A 1.45 g camera hangs under the roof of a small quadcopter's cover and must look 30 degrees upward, through repeated crashes. Along its axis, from the front, the camera has a 10.5 mm barrel 3.2 mm long, an 8 mm round neck 3.6 mm long and an 8.6 mm square block 3.6 mm long, with a circuit board 14 mm wide, 11 mm high and 0.8 mm thick on its back. The cover offers two bosses with level lower faces, 0.9 mm above the centre of the lens's front, 17.3 mm behind it and 3.2 mm either side, for 1.4 mm self-tapping screws from below. The lens has to be centred in its opening when it is fitted. One per aircraft makes 50,000 a year.

The neck is the natural place to hold this camera, since barrel and block trap anything fitted between them. I mould a nylon sleeve that clips on it: 7.8 mm bore on the 8 mm neck, so it stays sprung, and 3.45 mm long, which leaves 0.15 mm of play endways. Its mouth is 7.2 mm wide with flared lips, and the neck snaps through without tools. Nylon stands that flexing.

From the sleeve a 6 mm wide arm bends into a level tab, 0.9 mm thick, under the bosses. That bend sets the 30 degrees, so no tilt joint can slip in a crash. The screw holes are slots, 2.2 mm long fore and aft for 1.4 mm screws, so the holder slides 0.4 mm each way. As the lens is tilted 30 degrees, that moves it 0.2 mm up or down across its axis; turning the tab slightly on its screws centres it sideways. The piece is moulded along the lens's axis, with the mould halves shutting aslant in the slots, so no slide is needed.

CAD program (CadQuery, mm):

```python
"""Camera holder, drawn from the centre of the lens's front: z runs forward along the lens's axis, and y leans back 30 degrees from upright.

LENS_AT, HOLDER_Z and HOLDER_SCREW_AT are in the aircraft's axes, with the nose toward -y and z upright.
"""

from math import cos, radians, sin
import cadquery as cq

CAMERA_TILT = 30
LENS_AT = (0, -18.8, 30.6)
CAMERA_PLANE = cq.Plane(LENS_AT, xDir=(1, 0, 0), normal=(0, -cos(radians(CAMERA_TILT)), sin(radians(CAMERA_TILT))))
LENS_L = 3.2
NECK_D = 8
NECK_L = 3.6
BLOCK_W = 8.6
HOLDER_WALL = 0.9
HOLDER_MOUTH = 7.2
HOLDER_Z = 31.5
HOLDER_W = 6
HOLDER_SCREW_AT = (3.2, -1.5)
HOLDER_TIGHT, HOLDER_PLAY = 0.2, 0.15  # the sleeve is sprung on the neck
HOLDER_KNEE, HOLDER_SLOT = 5.6, (1.5, 2.2)  # the slots let the lens be set in its opening


def mirrored(half):
    """A whole outline from its +x half, which begins and ends on the centre line."""
    return [*half, *[(-x, y) for x, y in half[-2:0:-1]]]


def holder_tab():
    """The level face under the canopy's bosses, as the camera sees it."""
    return cq.Plane(CAMERA_PLANE.location.inverse * cq.Location((0, 0, HOLDER_Z)))


def make_camera_holder():
    """A sleeve that clips on the lens's neck, and a tab under the canopy's bosses; its bend sets the tilt."""
    back = -LENS_L - NECK_L
    tab = (
        cq.Workplane(holder_tab())
        .center(0, HOLDER_SCREW_AT[1])
        .rect(2 * HOLDER_SCREW_AT[0] + HOLDER_SLOT[0] + 2 * HOLDER_WALL, HOLDER_SLOT[1] + 2 * HOLDER_WALL)
        .extrude(-HOLDER_WALL)
        .moveTo(0, -6)
        .rect(HOLDER_W, 12)
        .extrude(-HOLDER_WALL)
        .rarray(2 * HOLDER_SCREW_AT[0], 1, 2, 1)
        .rect(*HOLDER_SLOT)
        .cutBlind(-HOLDER_WALL)
    )
    knee = cq.Workplane("XY", origin=(0, HOLDER_KNEE - 1, back)).box(HOLDER_W, 2, 4)
    above_block = cq.Workplane("XZ", origin=(0, BLOCK_W / 2 + 0.05, 0)).rect(20, 40).extrude(-20)

    sleeve_l = NECK_L - HOLDER_PLAY
    mouth = mirrored([(0, 0), (HOLDER_MOUTH / 2, 0), (HOLDER_MOUTH / 2, -2.1), (NECK_D / 2 + 0.6, -3), (NECK_D / 2 + 0.6, -6), (0, -6)])
    sleeve = (
        cq.Workplane("XY", origin=(0, 0, back))
        .circle(NECK_D / 2 + HOLDER_WALL)
        .extrude(sleeve_l)
        .moveTo(0, HOLDER_KNEE - 2.6 / 2)
        .rect(HOLDER_W, 2.6)
        .extrude(sleeve_l)
        .moveTo(0, 0)
        .circle((NECK_D - HOLDER_TIGHT) / 2)
        .cutBlind(sleeve_l)
        .polyline(mouth)
        .close()
        .cutBlind(sleeve_l)
    )
    return tab.union(knee).intersect(above_block).union(sleeve)


result = make_camera_holder()
```
